The last gear of a walking toy turns the steel crankshaft, a hexagon of 2.0 mm across flats. It is driven at 5 to 1 by a pinion of 8 teeth, module 0.4, with a profile shift of +0.5 and an addendum of 0.8 modules, at a centre distance of 9.6 mm. Along the shaft it has 3.7 mm between two ribs. It passes 3 mN m at 100 rpm and 7 mN m when the motor stalls. Because the drive behind it locks, a child who twists the legs would strip its teeth. The gear must therefore slip on the shaft somewhere between 10 and 25 mN m, and grip again afterwards. Make it for 100,000 toys a year.

A separate clutch would need a spring and more pieces, so the gear's own hub does the slipping. It is moulded in acetal, which springs well and wears little on steel.

Inside a rim with a 12 mm bore, two bars 1.2 mm thick run across from side to side, 1 mm apart. In the middle they form jaws, 1.9 mm apart, that grip two flats of the 2.0 mm hexagon. Under too much torque the hexagon's corners, 2.3 mm across, push the jaws open and the gear clicks on by a sixth of a turn. I estimate 15 to 20 mN m for this, still to be tested.

There are 40 teeth with a shift of -0.5, to match the pinion and keep the centre distance. Their addendum of 1.2 modules lengthens the contact with so small a pinion. The width of 3 mm leaves 0.7 mm of room between the ribs.

The model, in build123d:

```python
"""Output gear."""

import functools
import math
from build123d import *

SIDES = (1, -1)
module, pressure_angle, backlash = 0.4, 20, 0.05
gear_teeth = 40
pinion_shift = 0.5
gear_addendum, pinion_addendum = 1.2, 0.8  # in modules: the long teeth keep a contact ratio of 1.07 with all bearing play taken up
worm_lead = math.pi * module
gear_w = 3
gear_rim_d = 12
jaw_t, jaw_gap, jaw_seat_d, jaw_press = 1.2, 1, 2.25, 0.05  # the output gear's slip clutch
shaft_af = 2
TOP = (Align.CENTER, Align.CENTER, Align.MAX)


def tan(degrees):
    return math.tan(math.radians(degrees))


def polar(radius, degrees):
    return Vector(radius, 0).rotate(Axis.Z, degrees)


def gear_outline(teeth, shift=0.0, tip=1.0, mate=1.0):
    """Involute teeth, the first along +x; tip and mate are the addenda of this gear and of the one that it meshes with."""
    pitch = module * teeth / 2
    base, root, top = pitch * math.cos(math.radians(pressure_angle)), pitch + module * (shift - mate - 0.25), pitch + module * (shift + tip)

    def involute(r):
        return math.degrees(math.tan(angle := math.acos(min(base / r, 1))) - angle)

    half = math.degrees((worm_lead / 2 + 2 * module * shift * tan(pressure_angle) - backlash) / (2 * pitch)) + involute(pitch)
    foot = max(base, root)
    flank = [(r, half - involute(r)) for r in (foot + (top - foot) * k * k / 16 for k in range(5))]
    with BuildSketch() as outline:
        with BuildLine():
            for k in range(teeth):
                middle, step = 360 * k / teeth, 360 / teeth
                for side in SIDES:
                    Spline([polar(r, middle + side * a) for r, a in flank])
                    if root < foot:
                        Line(polar(root, middle + side * flank[0][1]), polar(foot, middle + side * flank[0][1]))
                Line([polar(top, middle + side * flank[-1][1]) for side in SIDES])
                Line(polar(root, middle + flank[0][1]), polar(root, middle + step - flank[0][1]))
        make_face()
    return outline.sketch


@functools.cache
def make_output_gear():
    """Its split hub stands on sprung spokes and grips two flats of the crankshaft: forced legs make it click round at 15 to 20 mN m, over twice the stall torque."""
    with BuildPart() as gear:
        with BuildSketch() as web:
            add(gear_outline(gear_teeth, -pinion_shift, gear_addendum, pinion_addendum))
            Circle(gear_rim_d / 2, mode=Mode.SUBTRACT)
            Rectangle(gear_rim_d + 1, jaw_gap + 2 * jaw_t)
            Circle(shaft_af / 2 + jaw_t)
            fillet([v for v in web.vertices() if abs(abs(v.Y) - jaw_gap / 2 - jaw_t) < 0.01 and abs(v.X) < gear_rim_d / 2], 0.6)
            SlotOverall(gear_rim_d, jaw_gap, mode=Mode.SUBTRACT)
        extrude(amount=gear_w)
        with BuildSketch():
            Circle(jaw_seat_d / 2)
            Rectangle(jaw_seat_d, shaft_af - 2 * jaw_press, mode=Mode.INTERSECT)
        extrude(amount=gear_w, mode=Mode.SUBTRACT)
        with Locations((0, 0, gear_w)):  # lead-in
            Cone(shaft_af / 2 - 0.15, shaft_af / 2 + 0.3, 0.45, align=TOP, mode=Mode.SUBTRACT)
    return gear.part


result = make_output_gear()
```
